- Job: keep a rover wheel's steel tread from crushing the springs behind it. Two work side by side in each wheel.
- The tread's inner face runs at 124.4 mm radius. It sags 5 mm in normal use and must be free to do so; its travel has to end by 17 mm, or the springs yield.
- Seat: a flat shoulder of 146 mm outside diameter on a 132 mm drum, with three M3 threads on a 139 circle.
- The next row of springs begins 6 mm in front of that shoulder, and screw heads need their share of this.
- Load: with the whole 100 kg rover on one wheel, the springs take 550 N and the pair of stops the other 430 N.
- Sand gets in and must get out. Weight counts.
- 24 a year.

It is loaded in its own plane, and only now and then, so this is a flat ring cut from 2 mm 6061-T6 sheet and tumbled.

The outside diameter sets the travel: 216 mm gives 124.4 - 108 = 16.4 mm, three times the normal sag and still inside the 17 mm limit. The 133 mm bore slips over the drum. Three 3.4 mm holes take the screws. With 2 mm of sheet and a low button head of 1.65 mm, more than 2 mm stays free before the next springs.

Eighteen 25 mm holes on a 178 circle let sand fall through. They also take 18 × 491 mm² × 2 mm, or 48 g, out of a 123 g ring, which is over half a kilogram on a rover. About 6 mm of metal remains between neighbouring holes, and 6.5 mm at the rim where the tread lands.

CAD program (CadQuery, mm):

```python
"""Stop disc. The tread lands on it after 16.4 mm, at 550 N; with rated torque on top, the springs then bear 1,450 MPa at most, against a proof stress of 1,500."""

import cadquery as cq

CLEAR = {3: 3.4, 4: 4.5, 5: 5.5, 6: 6.6, 8: 9}  # ISO 273 clearance holes
DRUM_D = 132
DISC_D = 216
DISC_T = 2
DISC_PCD = 139
DISC_HOLES = 18
DISC_HOLE_D = 25
DISC_HOLE_PCD = 178

result = (
    cq.Workplane("XY")
    .circle(DISC_D / 2)
    .circle((DRUM_D + 1) / 2)
    .polarArray(DISC_HOLE_PCD / 2, 180 / DISC_HOLES, 360, DISC_HOLES)
    .circle(DISC_HOLE_D / 2)
    .polarArray(DISC_PCD / 2, 0, 360, 3)
    .circle(CLEAR[3] / 2)
    .extrude(DISC_T)
)
```
